The forearm of a plate-handling robot hangs from this part and turns with it without end, driven with 0.9 Nm × 54/16 = 3.0 Nm; a hand lifting at the wrist with 50 N, 217 mm out, bends it with 10.9 Nm. With z = 0 at the top of the upper of two 6805 bearings (25 mm bore, lower one starting at −18, a 4 mm spacer between their inner rings), a 7.7 mm ring of 25.05 mm bore sits under the lower bearing, a pulley fills 0 to 18 with a 25.03 mm bore that has a flat 11.52 mm from the axis above z = 9, and an M25 × 1.5 locknut follows up to 25; a slip-ring capsule, 12.5 mm across and 19 mm long, ends at z = 27 with its wires leading down, below a fork at 28. The forearm's top face is at −31, with four M4 screws on a 38 mm circle that stand 4.5 mm out of it inside a 49 mm opening; make 200 a year, for 4 to 40 °C.

One turned piece joins forearm, bearings, pulley and slip ring, so all its diameters can share one axis. I make it from 303 stainless, which cuts freely and needs only passivating.

The flange is 48 mm across, to pass the 49 mm opening, and 5.3 mm thick. Its M4 threads go right through, and the screws fill 4.5 mm of them. Its upper face carries the ring, and the locknut draws ring, bearings, spacer and pulley down on it.

The body is 25 mm with a 10 mm bore at the bearings. There 10.9 Nm gives 10,900/1,495 = 7.3 MPa, so the bearings and the slip ring set the size, not strength. From z = 8 up the bore is 12.6 mm, and the capsule rests on the step while its wires go on down.

A flat 11.5 mm from the axis drives the pulley. Below the thread a groove of 22.8 mm diameter gives the threading tool room to run out, and still leaves a 5.1 mm wall.

The model, in CadQuery:

```python
"""Elbow shaft."""

import cadquery as cq

ELBOW_TURN, ARM_Z, FORE_Z = 25, 458, 400
FORE_H = 27
ELBOW_FLAT = 11.5
ELBOW_NUT_Z = 18

FLANGE_Z = FORE_Z + FORE_H - ARM_Z
ELBOW_SHAFT = [(10, FLANGE_Z), (48, FLANGE_Z), (48, FLANGE_Z + 5.3), (25, FLANGE_Z + 5.3), (25, 26), (23, 27), (12.6, 27), (12.6, 8), (10, 8)]
ELBOW_RELIEF = (22.8, ELBOW_NUT_Z - 3, ELBOW_NUT_Z)

# A revolved outline of (diameter, height)
shaft = (
    cq.Workplane("XZ")
    .polyline([(d / 2, z) for d, z in ELBOW_SHAFT])
    .close()
    .revolve(360, (0, 0, 0), (0, 1, 0))
)

# Thread relief
d, z0, z1 = ELBOW_RELIEF
groove = cq.Workplane("XY", origin=(0, 0, z0)).circle(d / 2 + 3).circle(d / 2).extrude(z1 - z0)
shaft = shaft.cut(groove)

# Flat for the pulley, cut on up through the thread so that the pulley slides on
flat = cq.Workplane("XY", origin=(ELBOW_FLAT, 0, 8)).box(14 - ELBOW_FLAT, 12, 20, centered=(False, True, False))
shaft = shaft.cut(flat)

# Elbow shaft screws, M4, through the flange
screws = (
    cq.Workplane("XY", origin=(0, 0, FLANGE_Z - 1))
    .polarArray(38 / 2, 45 + ELBOW_TURN, 360, 4)
    .circle(4 / 2)
    .extrude(5.3 + 2)
)
result = shaft.cut(screws)
```
